Two long side members carry the seat, pedals and wheel of a motion rig. Distances run forward from the pivot, which is abreast of zero.

- A rear tube's face is at −467. Plates above and below join it, with close-fitting 7 mm shanks at −445 and −410.
- Upright M6 bolts: seat support −310, −200; pivot plate ±55; tie plate 395, 455; footboard 500, 820. Upright M8 stud at 0.
- A side plate from 530 to 910 has M6 bolts sideways from 570 to 790, every 55.
- Cable ties push in from below at 180 and 330 (6.6 mm holes).
- Neighbouring tubes are 30 mm high and share these plates.
- Roll puts 1.3 kN, up or down, at −482; it reverses, so stay under half of yield. Behind −310 nothing else helps.
- Two a year, kept dry.

Sharing plates with 30 mm tubes sets the height, so this is 30 mm square tube. The critical section is the bolt at −310: 1.3 kN × 172 mm = 224 N m, with holes in the top and bottom walls.

A 2 mm wall leaves a modulus of about 1.37 cm³ there, or 163 MPa, under half of S355's yield. With 1 mm it would be about 285 MPa.

At that wall a tightened bolt could still crush the tube. So the hole of each bolt or stud that has clearance is opened on one side, to 10.2 mm for M6 and 12.2 mm for M8, to take a sleeve. The two rear holes are reamed to 7 mm together with their plates. At each of them a loose sleeve, 14 mm across and 25.7 mm long, is slid in from the rear end and stands between the walls.

The length is 1,373 mm, which leaves 4 mm for the head of an end plug behind the side plate's front edge. One drilling pattern serves both sides. There is one spare cross hole, at −360. A second at −410 would be useless, because the upright bolt there would run straight across it. The model below lacks the loose sleeves at the two rear holes, which are separate pieces.

CAD program (CadQuery, mm):

```python
"""Rail."""

import cadquery as cq

TUBE = 30
HALF = TUBE / 2
WALL, CORNER = 2, 3
CLEAR = {6: 6.6, 8: 9}  # clearance hole for each thread
FITTED = {6: 7}  # the ground shank of a fitted bolt, k6, and the H7 hole that is reamed for it
PLUG_HEAD = 4
CRUSH_D = {6: 10, 8: 12}
CRUSH_PLAY = 0.2
SPINE_Y = -482
RAIL_SPARES = (-360,)  # none at -410, where an upright fitted bolt would cross it
RAIL_TIES = (330, 180)
CORNER_RAIL = (37, 72)
PIVOT_RAIL = 55
TIE_Y = 425
TIE_RAIL = 30
SUPPORT_BOLTS = (-310, -200)
FRONT_Y, FRONT_PLATE = 530, (380, 400)
FRONT_BOLTS = range(40, 261, 55)
FOOTBOARD_BOLTS = (500, 820)
RAIL_FROM, RAIL_TO = SPINE_Y + HALF, FRONT_Y + FRONT_PLATE[0] - PLUG_HEAD
WALLS = {"top": ("XY", TUBE), "under": ("XY", -TUBE), "left": ("XZ", -TUBE)}


def holes(places, d, wall, through=False):
    plane, depth = WALLS[wall]
    return cq.Workplane(plane).pushPoints([(x, 0) for x in places]).circle(d / 2).extrude(depth, both=through)


def bolt_holes(places, mouth, d=6):
    """Through both walls; the mouth's wall is then opened out for a crush sleeve."""
    return holes(places, CLEAR[d], mouth, through=True).union(holes(places, CRUSH_D[d] + CRUSH_PLAY, mouth))


RAIL_BOLTS = [*SUPPORT_BOLTS, -PIVOT_RAIL, PIVOT_RAIL, TIE_Y - TIE_RAIL, TIE_Y + TIE_RAIL, *FOOTBOARD_BOLTS]


def square_bar(size, corner):
    return (
        cq.Workplane("YZ", origin=(RAIL_FROM, 0, 0))
        .rect(size, size)
        .extrude(RAIL_TO - RAIL_FROM)
        .edges("|X")
        .fillet(corner)
    )


result = (
    square_bar(TUBE, CORNER)
    .cut(square_bar(TUBE - 2 * WALL, CORNER - WALL))
    .cut(holes([SPINE_Y + y for y in CORNER_RAIL], FITTED[6], "top", through=True))
    .cut(bolt_holes(RAIL_BOLTS, "top"))
    .cut(bolt_holes([0], "top", 8))
    .cut(bolt_holes([FRONT_Y + y for y in FRONT_BOLTS], "left"))
    .cut(holes(RAIL_TIES, CLEAR[6], "under"))
    .cut(holes(RAIL_SPARES, CLEAR[6], "left", through=True))
)
```
